- Holds 96 tubes of 0.2 ml upright under a pipetting head that enters all of them at once.
- Datum: centre of the footprint, at the bottom.
- Tubes: 8 x 12 at 9 mm pitch, centred; 17° cones, 6.2 mm across where they enter.
- Nest: 128.4 x 86.2 mm, 3 mm deep, made for ware of 127.76 x 85.48 mm. The block is set in and lifted out by hand, from above.
- Neighbouring ware stands at 138 mm pitch along the long side.
- Height with tubes and tips: up to 70 mm.
- Load: the head backs off at 50 N, or about 0.5 N a tube.
- Spilt samples must rinse out; surfaces are wiped with 70% ethanol.
- Each machine has two, which makes 400 a year.

The wells must sit where the head's tips come down, so outline and wells are milled in one piece of 6061-T6, then anodised against ethanol. The block is 127.76 x 85.48 x 27 mm.

- **Wells:** 17° cones with a 6.2 mm mouth, so that the tubes seat on their flanks. A 0.5 mm lead-in helps them enter and still leaves 9 - 7.2 = 1.8 mm between wells.
- **Open below:** each cone runs into a 3.1 mm hole through the block, so rinsing water drains away.
- **Finger scallops:** one in the middle of each long side, 6 mm deep and 27 mm wide, because the block weighs about 0.7 kg and has smooth sides. They stay 2 mm clear of the nearest wells.
- **Foot:** the scallops stop 3 mm above the bottom. The full outline therefore fills the nest, with about 0.3 mm of play on each side.

The model, in FreeCAD:

```python
"""Tube block."""

import math

import FreeCAD as App
import Part
from FreeCAD import Vector


def pair(half):
    return [-half, half]


def row(pitch, count):
    return [pitch * (k - (count - 1) / 2) for k in range(count)]


def grid(xs, ys):
    return [(x, y) for x in xs for y in ys]


WARE_L, WARE_W, WARE_R = 127.76, 85.48, 3
NEST_DEPTH = 3
WELLS = grid(row(9, 12), row(9, 8))
TUBE_BLOCK_H = 27
WELL_D, WELL_ANGLE, WELL_LEAD, WELL_DRAIN = 6.2, 17, 0.5, 3.1  # tube 0.2 hole, open below so that it can be rinsed
WELL_SLOPE = math.tan(math.radians(WELL_ANGLE / 2))
WELL_DEPTH = (WELL_D - WELL_DRAIN) / 2 / WELL_SLOPE
SCALLOP_R, SCALLOP_DEPTH = 18, 6
SCALLOPS = grid([0], pair(WARE_W / 2 + SCALLOP_R - SCALLOP_DEPTH))


mouth, drain, lead = WELL_D / 2, WELL_DRAIN / 2, WELL_LEAD / (1 - WELL_SLOPE)
neck = mouth - lead * WELL_SLOPE
well = Part.makeCylinder(drain, TUBE_BLOCK_H, Vector(0, 0, -TUBE_BLOCK_H)).multiFuse([
    Part.makeCone(drain, neck, WELL_DEPTH - lead, Vector(0, 0, -WELL_DEPTH)),
    Part.makeCone(neck, mouth + WELL_LEAD, lead, Vector(0, 0, -lead)),
])

block = Part.makeBox(WARE_L, WARE_W, TUBE_BLOCK_H, Vector(-WARE_L / 2, -WARE_W / 2, 0))
block = block.makeFillet(WARE_R, [e for e in block.Edges if e.BoundBox.ZLength > TUBE_BLOCK_H / 2])
block = block.cut([
    Part.makeCylinder(SCALLOP_R, TUBE_BLOCK_H - NEST_DEPTH, Vector(x, y, NEST_DEPTH))
    for x, y in SCALLOPS
])
block = block.cut([well.translated(Vector(x, y, TUBE_BLOCK_H)) for x, y in WELLS])

result = block
Part.show(result)
```
